A ring coil of up to 4 kg, 130 mm across and at least 44 mm wide, lies with its axis level and 74 mm above a steel plate; this piece holds it there while silica-filled epoxy is poured round everything, and then stays inside for good. The plate is 2 mm thick and has two 6.3 mm holes, 28 mm apart across the coil's axis and centred under it. Wires leave the coil from 25 mm to the side of its centre, and 12,000 pieces are needed a year. The piece is glued to both the plate and the coil.

The piece ends up as part of the insulation, so it is precast in epoxy like the resin that surrounds it. The two bond, and shrink alike as they cool; the piece has done its curing shrinkage beforehand.

It is a block of 44 × 36 mm, which stays 3 mm clear of the wires on each side and fits under the narrowest coil. Its top is hollowed to the coil's 65 mm radius, so the coil can't roll off and the load is spread along the curve. That leaves 9 mm of height in the middle and nearly 13 mm at the sides. Along its axis the coil stands only by its own weight, and a knock could slide it or tip it over, so the glue must set before the coil is worked on or moved.

Two 6 mm pegs drop into the plate's holes with 0.3 mm of play and are 2 mm long, so they end flush with its underside. The sides and pegs have 2° of draft, to leave a simple mould, and the upright corners are rounded to 4 mm.

CAD program (FreeCAD, mm):

```python
"""Saddle. Precast block under a coil, pegged into the bracket."""

import math

import FreeCAD as App
import Part
from FreeCAD import Vector

CORE_OD = 116
PROTECTION_W = 70
COIL_Z = 84
CUSHION, WINDING, SCREEN = 3, 3, 1
TAPED = CUSHION + WINDING + SCREEN
COIL_R = CORE_OD / 2 + TAPED
MOUNT_HEX_H = 8
BRACKET_T = 2
BRACKET_R = 4
SADDLE_W, SADDLE_L, BLOCK_DRAFT = 44, 36, 2
PEG_D = 6
PEG_PITCH = 28
SADDLE_Z = MOUNT_HEX_H + BRACKET_T


def rounded_rectangle(w, l, r, z):
    x, y = w / 2, l / 2
    cx, cy = x - r, y - r
    d = r * math.sqrt(0.5)

    def line(x1, y1, x2, y2):
        return Part.LineSegment(Vector(x1, y1, z), Vector(x2, y2, z)).toShape()

    def arc(x1, y1, x2, y2, x3, y3):
        return Part.Arc(Vector(x1, y1, z), Vector(x2, y2, z), Vector(x3, y3, z)).toShape()

    return Part.Wire([
        line(-cx, -y, cx, -y),
        arc(cx, -y, cx + d, -cy - d, x, -cy),
        line(x, -cy, x, cy),
        arc(x, cy, cx + d, cy + d, cx, y),
        line(cx, y, -cx, y),
        arc(-cx, y, -cx - d, cy + d, -x, cy),
        line(-x, cy, -x, -cy),
        arc(-x, -cy, -cx - d, -cy - d, -cx, -y),
    ])


draft = math.tan(math.radians(BLOCK_DRAFT))
block_h = COIL_R / 2
inset = block_h * draft

block = Part.makeLoft([
    rounded_rectangle(SADDLE_W, SADDLE_L, BRACKET_R, 0),
    rounded_rectangle(SADDLE_W - 2 * inset, SADDLE_L - 2 * inset, BRACKET_R - inset, block_h),
], True, True)

coil = Part.makeCylinder(COIL_R, PROTECTION_W,
                         Vector(0, -PROTECTION_W / 2, COIL_Z - SADDLE_Z), Vector(0, 1, 0))
block = block.cut(coil)

pegs = [
    Part.makeCone(PEG_D / 2, PEG_D / 2 - BRACKET_T * draft, BRACKET_T,
                  Vector(x, 0, 0), Vector(0, 0, -1))
    for x in (-PEG_PITCH / 2, PEG_PITCH / 2)
]

result = block.multiFuse(pegs).removeSplitter()
Part.show(result)
```
